- Shoulder girder of a toy robot: sits on the helmet and carries chest, arms, fins and a tilting solar module.
- Datum: middle of the front lower edge. Positions in mm (across, back, up).
- Helmet, below: 2.5 sockets at (±3.6, 2.5, 0) and (0, 7.8, 0).
- Arm brackets, at ±29.6 across: 2.5 sockets at 5.0 back, 4.8 up and 10.0 back, 12.5 up.
- Chest, from the front: 2.5 pegs, 3 long, at (±18, 0, 11).
- Fins, from behind: 3.5 pegs, 3 long, at (±25, 17.2, 8.5).
- Solar module: tilts 0 to 45° about an axis at 17.6 back, 19.5 up. Two jaws, 6.4 to 10.4 each side, snap on and grip with 3.0 seats sprung by 0.2. Flat, they stop on a face 2.6 ahead of the axis; tilted, the tray stops on a top 17.3 up.
- Every joint holds 15 N and is rebuilt by hand.
- 100,000 a year.

The joints on five sides set the box: 59.2 mm wide between the arm brackets, 17.3 mm high to the tilt stop and 15 mm deep to the flat stop. I mould it in ABS as a trough open to the front, where the chest covers it. Walls are 1.4 mm and the back is 1.6 mm. Two inner ribs tie top, bottom and back together.

Helmet and brackets plug onto friction pegs of the beam. Chest and fins come with their own pegs, so they get sockets, in bosses that stand on the back wall. The three helmet pegs form a triangle and stop the beam from rocking.

The hinge is a bar on the upper back edge with a 3.2 mm trunnion at each end, 4.5 mm long, 0.2 mm over the jaws' seats. A 15 N pull puts 7.5 N on each, 2.2 mm out: 16.5 N·mm, or 5 MPa.

A spare socket below and two posts on top complete the piece.

The model, in CadQuery:

```python
"""Beam. x runs across, y back and z up, in mm; the brief's datum, the middle of the front lower edge, lies at (0, -9, 62)."""

import math
import cadquery as cq

WALL, DRAFT, LEAD_IN = 1.4, 1.0, 0.3
CORNER, SHUT_OFF = WALL / 2, 3      # radius inside a shell, and the lean of edges along which the mould's halves shut
RELIEF, GRIP, LAND = 0.1, 0.04, 0.4      # a peg's core is smaller than its socket, and four lands of this width are larger; both grow with a large peg
PEG = 2.5
PEG_LENGTH, BOSS = 3.0, 4.4
BEAM_HALF = 29.6
BEAM_Y = (-9, 6)
BEAM_Z = (62, 79.3)
BEAM_PEGS, BEAM_END_PEGS, CHEST_PEG = [(3.6, -6.5), (-3.6, -6.5), (0, -1.2)], [(-4, 66.8), (1, 74.5)], (18, 73)
BEAM_RIB, BEAM_RIB_Y = (10.6, 11.6), -5
SPARE_SOCKET = (-17, -11.6, 57)      # (x, x, z)
POST = [(11.8, 78.5), (18, 78.5), (18, 86.3, 0.5), (11.8, 86.3, 0.5)]
FIN_ROOT, FIN_PEG = (25, 70.5), 3.5      # (x, z)
PANEL_AXIS = (8.6, 81.5)
BARREL_HALF, TRUNNION, TRUNNION_LENGTH = 6.2, 3.2, 4.5
SIDE, FRONT, TOP = (lambda u, v, w: cq.Vector(w, u, v)), (lambda u, v, w: cq.Vector(u, w, v)), (lambda u, v, w: cq.Vector(u, v, w))
X, Y, Z = cq.Vector(1, 0, 0), cq.Vector(0, 1, 0), cq.Vector(0, 0, 1)


def rect(u0, u1, v0, v1, r=0):
    return [(u0, v0, r), (u1, v0, r), (u1, v1, r), (u0, v1, r)]


def centred(u, v, width, height, r=0):
    return rect(u - width / 2, u + width / 2, v - height / 2, v + height / 2, r)


def both_sides(half):
    """An outline from its half at positive u."""
    return half + [(-p[0], *p[1:]) for p in reversed(half) if p[0]]


def sketch(view, outline, level, inset=0.0):
    """The outline with its corner radii, drawn at that level and set in all round."""
    points = [cq.Vector(p[0], p[1], 0) for p in outline]
    hand = math.copysign(1, sum(a.cross(b).z for a, b in zip(points, points[1:] + points[:1])))
    corners = []
    for k, point in enumerate(points):
        into, onward = (point - points[k - 1]).normalized(), (points[(k + 1) % len(points)] - point).normalized()
        point = point + Z.cross(into + onward) * (hand * inset / (1 + into.dot(onward)))
        turn = math.atan2(into.cross(onward).z, into.dot(onward))
        radius = outline[k][2] if len(outline[k]) > 2 else 0
        radius = radius and max(radius - inset * hand * math.copysign(1, turn), 0.15)
        reach, rise = radius * math.tan(abs(turn) / 2), radius * (1 / math.cos(turn / 2) - 1)
        arc = [point - into * reach, point + (onward - into).normalized() * rise, point + onward * reach] if radius else [point]
        corners.append([view(p.x, p.y, level) for p in arc])
    edges = []
    for corner, following in zip(corners, corners[1:] + corners[:1]):
        if len(corner) == 3:
            edges.append(cq.Edge.makeThreePointArc(*corner))
        edges.append(cq.Edge.makeLine(corner[-1], following[0]))
    return cq.Wire.assembleEdges(edges)


def prism(view, outline, start, end, inset=0.0, draft=DRAFT):
    """The outline drawn out from start to end, where it is narrower by the draft."""
    narrow = inset + abs(end - start) * math.tan(math.radians(draft))
    ends = [sketch(view, outline, start, inset), sketch(view, outline, end, narrow)]
    return cq.Workplane(obj=cq.Solid.makeLoft(ends, True))


def hollow(outline, start, end, wall, draft=DRAFT):
    """The room inside a shell of that outline, open to the front, with all its corners rounded."""
    least = CORNER + wall + abs(end - start) * math.tan(math.radians(draft)) + 0.1
    rounded = [(*p[:2], max((least, *p[2:]))) for p in outline]
    return prism(FRONT, rounded, start, end, inset=wall, draft=draft).faces(">Y").edges().fillet(CORNER)


def turned(at, way, profile):
    """A body of revolution about the line from at along way; profile: (radius, distance) corners."""
    body = cq.Workplane("XZ").polyline(profile).close().revolve(360, (0, 0, 0), (0, 1, 0))
    return cq.Workplane(obj=body.val().moved(cq.Location(cq.Plane(at, normal=way))))


def rod(at, way, d, length, draft=0.0):
    """A cylinder that widens by the draft as it leaves at."""
    return turned(at, way, [(0, 0), (d / 2, 0), (d / 2 + length * math.tan(math.radians(draft)), length), (0, length)])


def boss(at, way, d, length):
    """A boss from its free end back to the wall that carries it."""
    return rod(at, way, d, length, DRAFT * 0.6)


def stud(at, d, length):
    """A boss with a broken edge, from the back wall out."""
    profile = [(0, -0.5), (d / 2, -0.5), (d / 2 - length * math.tan(math.radians(DRAFT)), length), (0, length)]
    return turned(at, Y, profile).faces(">Y").edges().fillet(LEAD_IN)


def pin(at, way, d, length, root=0.5, lead_in=LEAD_IN):
    return turned(at, way, [(0, -root), (d / 2, -root), (d / 2, length - lead_in), (d / 2 - lead_in, length), (0, length)])


def peg(at, way, d=PEG, length=PEG_LENGTH, root=0.5):
    """A friction peg for a socket of diameter d, with a pilot. Its lands hold 25 to 40 N by size and stay under the yield of ABS, so they spring back at each rebuild.
    The toolmaker leaves them small, and eases their grooves until the first shots hold so."""
    size = max(d / PEG, 1)
    half, grip = LAND * size / 2, GRIP * size
    cross = both_sides([(half, -d), (half, -half), (d, -half), (d, half), (half, half), (half, d)])
    crests = pin(at, way, d + grip, min(length, PEG_LENGTH) * 0.75, root, (grip + RELIEF) / 2 + 0.02)
    lands = (
        cq.Workplane(cq.Plane(at, normal=way))
        .workplane(offset=-root - 1)
        .polyline(cross)
        .close()
        .extrude(root + 1 + length)
    )
    return pin(at, way, d - RELIEF, length, root, LEAD_IN - RELIEF).union(crests.intersect(lands))


def land(at, way, to_rim, width=PEG + 0.3, reach=PEG_LENGTH + 1, draft=DRAFT):
    """The room between a wall's rim and what stands out of it at at. It turns the wall's draft round, so that the core draws, and its other sides lean for the shut-off."""
    depth, length = to_rim.Length * math.tan(math.radians(draft)) + 0.01, to_rim.Length + 0.1
    floor, lean = (length * math.tan(math.radians(angle)) for angle in (0.6, SHUT_OFF))
    ends = [sketch(TOP, rect(-depth, reach, -width / 2, width / 2), 0),
            sketch(TOP, rect(-depth - floor, reach + lean, -width / 2 - lean, width / 2 + lean), length)]
    plane = cq.Plane(at, xDir=way, normal=to_rim)
    return cq.Workplane(obj=cq.Solid.makeLoft(ends, True).moved(cq.Location(plane)))


def bore(at, way, d, depth, lead_in=LEAD_IN * 0.7, clear=0.3):
    return turned(at, way, [(0, -clear), (d / 2 + lead_in, -clear), (d / 2 + lead_in, 0), (d / 2, lead_in), (d / 2, depth), (0, depth)])


def socket(at, way, d=PEG, depth=PEG_LENGTH + 0.4):
    return bore(at, way, d, depth)


def beam_lands():
    """Under the spare socket, the pegs for helmet and beam ends, and the panel's hinge."""
    (front, back), (bottom, top), (left, right, foot) = BEAM_Y, BEAM_Z, SPARE_SOCKET
    (pair_x, pair_y), _, single = BEAM_PEGS
    under = lambda at, way, *size: land(at, way, Y * (front - at[1]), *size, draft=0.6)
    return [under(((left + right) / 2, 0, bottom), -Z, right - left + 0.1, bottom - foot + 1),
            under((0, pair_y, bottom), -Z, 2 * pair_x + PEG + 0.3), under((*single, bottom), -Z),
            under((0, back, top), Z, 2 * (BARREL_HALF + TRUNNION_LENGTH) + 0.1, PANEL_AXIS[1] - top + TRUNNION),
            *(under((side * BEAM_HALF, y, z), X * side) for side in (1, -1) for y, z in BEAM_END_PEGS)]


(front, back), (bottom, top) = BEAM_Y, BEAM_Z
face = rect(-BEAM_HALF, BEAM_HALF, bottom, top, 0.6)
beam = prism(FRONT, face, front, back, draft=0.6)
# Three bays between two ribs, which end short of the open front
for left, right in ((-BEAM_HALF, WALL - BEAM_RIB[1]), (-BEAM_RIB[0] - WALL, BEAM_RIB[0] + WALL), (BEAM_RIB[1] - WALL, BEAM_HALF)):
    beam = beam.cut(hollow(rect(left, right, bottom, top), front - 0.1, back - WALL - 0.2, WALL, draft=0.6))
beam = beam.cut(prism(FRONT, rect(-BEAM_HALF / 2, BEAM_HALF / 2, bottom, top), front - 0.1, BEAM_RIB_Y, inset=WALL, draft=0.6))
for room in beam_lands():
    beam = beam.cut(room)
beam = (
    beam.cut(prism(FRONT, centred(0, 70.4, 14.4, 7, 0.3), back + 0.1, back - 0.5))
    .union(stud((0, back, 77), 2.2, 1.6))
    .union(stud((0, back, 64.4), 3.6, 2.6))
    .cut(bore((0, back + 2.6, 64.4), -Y, 1.5, 2.6, lead_in=0.1))
)
# Spare socket under the right half
beam = beam.union(prism(FRONT, rect(*SPARE_SOCKET, bottom + 0.8, 0.4), 0, 2.8))
for x in (-15.35, -13.25):
    beam = beam.cut(prism(FRONT, centred(x, 59.3, 1.2, 2.2), 2.9, 1))
for x, y in BEAM_PEGS:
    beam = beam.union(peg((x, y, bottom), -Z))
# Bar of the panel's hinge, with its trunnions
(y, z), radius = PANEL_AXIS, TRUNNION / 2 + 0.3
bar = prism(SIDE, [(back - 2.6, top - 0.6), (back - 0.6, top - 0.6), (y + radius, z - radius + 0.1, 1.7), (y + radius, z + radius, 1.8), (y - radius, z + radius + 0.1, 1.7)], -BEAM_HALF, BEAM_HALF, draft=0)
for end, draft in ((front, DRAFT), (y + radius + 1, 0)):
    beam = beam.union(bar.intersect(prism(FRONT, rect(-BARREL_HALF, BARREL_HALF, top - 2, z + 4), back, end, draft=draft)))
for side in (1, -1):
    flip = lambda outline: [(side * p[0], *p[1:]) for p in outline]
    beam = (
        beam.union(pin((side * BARREL_HALF, *PANEL_AXIS), X * side, TRUNNION, TRUNNION_LENGTH))
        .cut(prism(FRONT, flip(rect(15, 19.7, bottom - 1, bottom + 0.5)), back + 0.1, 3))
        .union(prism(FRONT, flip(POST), front, front + 2.8))
        .cut(prism(FRONT, flip(rect(13, 16.8, 82.2, 84.2)), front - 0.1, front + 4))
        .union(stud((side * FIN_ROOT[0], back, FIN_ROOT[1]), 5.6, 2.2))
        .cut(socket((side * FIN_ROOT[0], back + 2.2, FIN_ROOT[1]), -Y, FIN_PEG, 5))
        .union(boss((side * CHEST_PEG[0], front, CHEST_PEG[1]), Y, BOSS, back - front - 1))
        .cut(socket((side * CHEST_PEG[0], front, CHEST_PEG[1]), Y))
        .cut(rod((side * CHEST_PEG[0], back - 2, CHEST_PEG[1]), -Y, PEG - 0.8, 10, DRAFT))
    )
    for y, z in BEAM_END_PEGS:
        beam = beam.union(peg((side * BEAM_HALF, y, z), X * side, root=0.8))

result = beam
```
